This is the front half of a small robot's helmet, 20,000 a year, made in a mould with one side slide at most. Heights are from the chest's lid, and depths forward from the seam with the rear half, whose outline is 29.6 mm wide and 40 high, with round ears 13 mm across at height 22.3 that reach 19.5 mm from the centreline. Its cheek guards reach 16.8 mm from the centreline at heights 10.8 to 12.5, and its collar is 25 mm across. A groove 11 mm wide runs over its crown, with its floor at height 36.4 at the seam; an infrared receiver 6.2 mm wide stands there and reaches 3.5 mm forward. The rear half brings two 1.4 mm pins, 2 long, at (±14.7, 12.6) and a 2 mm tapping screw at (0, 31.5). A neck, 21.8 mm across at its top, ends at height 5.5; a key on it, 12.6 mm wide, 21.6 mm from front to back and 1 mm high, enters the helmet. Two 2 mm tapping screws rise 5.5 mm out of the neck, ±8.5 from the centreline and 3 mm forward. A dark face panel fills a band that starts 6.7 mm forward, 19.3 to 27.3 high, and widens to 13.5 to 29.3 at 20 mm forward. Two 6.2 mm posts of the rear half, at (±6.5, 22.3), reach 5.4 mm forward of the seam; screws through them hold the panel, with a lamp board 20 mm wide and 10 high between.

With the seam across the ears, every outer surface narrows toward the face. The shell can then leave its mould forward with no undercut. ABS suits it: it moulds well at 1.6 mm walls, takes tapping screws and can be painted.

Only the neck's screws run across that direction. They enter from below, so their pilots, 6.2 mm deep, use up the one slide I am allowed. Rectangular bosses round them run forward into the shell for support.

The crown screw gets a post tied to the roof by a rib, with a pilot 7 mm deep. The pins' holes have 0.1 mm play, which keeps the seam level all round.

The face panel's band is cut right through to the front with 0.25 mm clearance above and below, so the panel drops in without forcing. A collar under the chin takes the neck's key with 0.1 mm play at its rounded front, and the screw bosses leave it 0.16 to 0.3 mm at each side. The collar's bore is as wide as the neck's top, 21.8 mm, so the head stands on the two screw bosses and not on the collar's ring. A groove over the crown carries on to the seam.

The model, in CadQuery:

```python
"""Head front."""

import math
import cadquery as cq

PILOT = 1.6  # for 2 mm tapping screws
WALL = 1.6
FACE_ROWS = [(0, 14.8, 40), (5, 14.5, 39.5), (10, 13, 37.4), (14, 10, 34), (17, 6, 29.5)]
SKULL_CURVE = [(1, 0), (0.985, 0.35), (0.9, 0.6), (0.77, 0.78), (0.45, 0.955)]
CHIN_Z = 10.5
NECK_H = 5.5
COLLAR_D = 25
LUG_W, LUG_H, LUG_Y = 5.5, 4, 13.6  # the two lugs under the chin
EAR_Z, EAR_D, EAR_OUT = 22.3, 13, 19.5
VISOR_GAP = 0.25
VISOR_BAND = [(-6.7, 19.3), (-6.7, 27.3), (-20, 29.3), (-20, 13.5)]
GROOVE_W, GROOVE_Z, GROOVE_END = 11, 36.4, (17, 29.3)
NECK_SCREWS, NECK_PILOT = [(-8.5, -3), (8.5, -3)], 6.2
CROWN_SCREW_Z = 31.5
SEAM_PINS, SEAM_PIN = [(-14.7, 12.6), (14.7, 12.6)], (1.4, 2)  # on the back shell: diameter and length
PIN_PLAY = 0.1
VISOR_GATE = (12.8, 23.3)  # on its temple

DRAFT = math.tan(math.radians(1))


def skull(wall):
    """The front half of the helmet, or with a wall the room inside it."""
    depth = FACE_ROWS[-1][0]
    sections = []
    for y, half, top in FACE_ROWS:
        low = CHIN_Z + 1.2 * DRAFT * y + wall
        half -= wall * (1 - 0.5 * y / depth)
        top -= wall * (1 - 0.3 * y / depth)
        flank = [(half * u, low + (top - low) * v) for u, v in SKULL_CURVE]
        section = (
            cq.Workplane("XZ", origin=(0, -y * (1 - wall / depth), 0))
            .spline([*flank, (0, top), *[(-x, z) for x, z in flank[::-1]]])
            .close()
        )
        sections.append(section.val())
    return cq.Workplane(obj=cq.Solid.makeLoft(sections, wall > 0))


def groove(wall):
    """The channel over the crown, where the infrared receiver sits."""
    floor = [(-y, z - wall * k) for y, z, k in ((0, GROOVE_Z, 1), (4, GROOVE_Z - 0.15, 1), (*GROOVE_END, 1.3))]
    channel = (
        cq.Workplane("YZ")
        .moveTo(*floor[0])
        .lineTo(*floor[1])
        .tangentArcPoint(floor[2], relative=False)
        .lineTo(floor[2][0], 45)
        .lineTo(0, 45)
        .close()
        .extrude(GROOVE_W, both=True)
    )
    half = GROOVE_W / 2 + wall
    plan = (
        cq.Workplane("XY")
        .polyline([(-half, 0), (half, 0), (half + 0.5, -20), (-half - 0.5, -20)])
        .close()
        .extrude(45)
    )
    return channel.intersect(plan)


def helmet(wall):
    """The front half of the skull with its ears, cheek guards and collar; with a wall, the room inside."""
    r, out = EAR_D / 2 - wall, EAR_OUT - wall
    button = [(out - 0.6, 0)] if wall else [(out, 0), (out - 0.1, 2.6), (out - 0.6, 2.9)]
    ear = (
        cq.Sketch()
        .polygon([(9, 0), *button, (out - 1, r), (9, r), (9, 0)])
        .vertices(">XY")
        .fillet(3 - wall)
    )
    trim = (
        cq.Workplane("XZ", origin=(0, 0, EAR_Z))
        .placeSketch(ear)
        .revolve(360, (0, 0, 0), (1, 0, 0))
    )
    if not wall:
        cheek = (
            cq.Workplane("XZ")
            .polyline([(11, CHIN_Z + 0.3), (16.8, CHIN_Z + 0.3), (16.8, CHIN_Z + 2), (15.2, EAR_Z - 4), (11, EAR_Z - 4)])
            .close()
            .extrude(9, taper=2)
        )
        lug = (
            cq.Workplane("XZ")
            .moveTo(0.2, CHIN_Z - LUG_H)
            .rect(LUG_W + 0.3, LUG_H + 1, centered=False)
            .extrude(LUG_Y, taper=1)
        )
        trim = trim.union(cheek).union(lug)
    collar = (
        cq.Workplane("XY", origin=(0, 0, NECK_H))
        .circle(COLLAR_D / 2 - wall)
        .extrude(CHIN_Z - NECK_H + 1 + wall)
    )
    front = cq.Workplane("XY", origin=(0, -25, 25)).box(100, 50, 100)
    trim = trim.mirror("YZ", union=True).union(collar).intersect(front)
    return skull(wall).cut(groove(wall)).union(trim)


def visor_band(gap):
    band = (
        cq.Workplane("YZ")
        .polyline([(y, z + math.copysign(gap, z - EAR_Z)) for y, z in VISOR_BAND])
        .close()
        .extrude(EAR_OUT, both=True)
    )
    # room for the mark of the visor's gate
    gate = cq.Workplane("XY", origin=(VISOR_GATE[0], VISOR_BAND[0][0], VISOR_GATE[1])).box(3, 2 * gap, 3)
    return band.union(gate)


def flared_block(origin, width, height, length, angle):
    """A block that runs forward from the middle of its back end and widens by its draft angle."""
    growth = 2 * length * math.tan(math.radians(angle))
    return (
        cq.Workplane("XZ", origin=origin)
        .rect(width, height)
        .workplane(offset=length)
        .rect(width + growth, height + growth)
        .loft()
    )


def crown_rib(width):
    """Ties the crown screw's post to the roof."""
    return flared_block((0, 1, CROWN_SCREW_Z + 3), width, 6, 18, 0.6)


def face_room():
    """What the core forms inside the front shell: the room, less the bosses for the neck and crown screws."""
    room = helmet(WALL)
    for x, _ in NECK_SCREWS:
        origin = (x + math.copysign(1.4, x), -0.5, NECK_H + NECK_PILOT / 2)
        room = room.cut(flared_block(origin, 6.6, NECK_PILOT + 1.8, 18, 1))
    post = cq.Solid.makeCone(2, 2 + DRAFT * 18, 18, cq.Vector(0, 0, CROWN_SCREW_Z), cq.Vector(0, -1, 0))
    return room.cut(post).cut(crown_rib(1.6))


def seam_holes():
    """In the front shell's seam: the crown screw's pilot and the holes for the back shell's pins."""
    diameter, length = SEAM_PIN
    pilot = cq.Solid.makeCone(
        PILOT / 2, PILOT / 2 - 0.07, 7, cq.Vector(0, 0, CROWN_SCREW_Z), cq.Vector(0, -1, 0)
    )
    pins = (
        cq.Workplane("XZ")
        .pushPoints(SEAM_PINS)
        .circle((diameter + PIN_PLAY) / 2)
        .extrude(length + 0.5)
    )
    return pins.union(cq.Workplane(obj=pilot))


def make_head_front():
    neck_pilots = (
        cq.Workplane("XY", origin=(0, 0, NECK_H))
        .pushPoints(NECK_SCREWS)
        .circle(PILOT / 2)
        .extrude(NECK_PILOT)
    )
    return (
        helmet(0)
        .cut(face_room())
        .cut(visor_band(VISOR_GAP))
        .cut(seam_holes())
        .cut(neck_pilots)
    )


result = make_head_front()
```
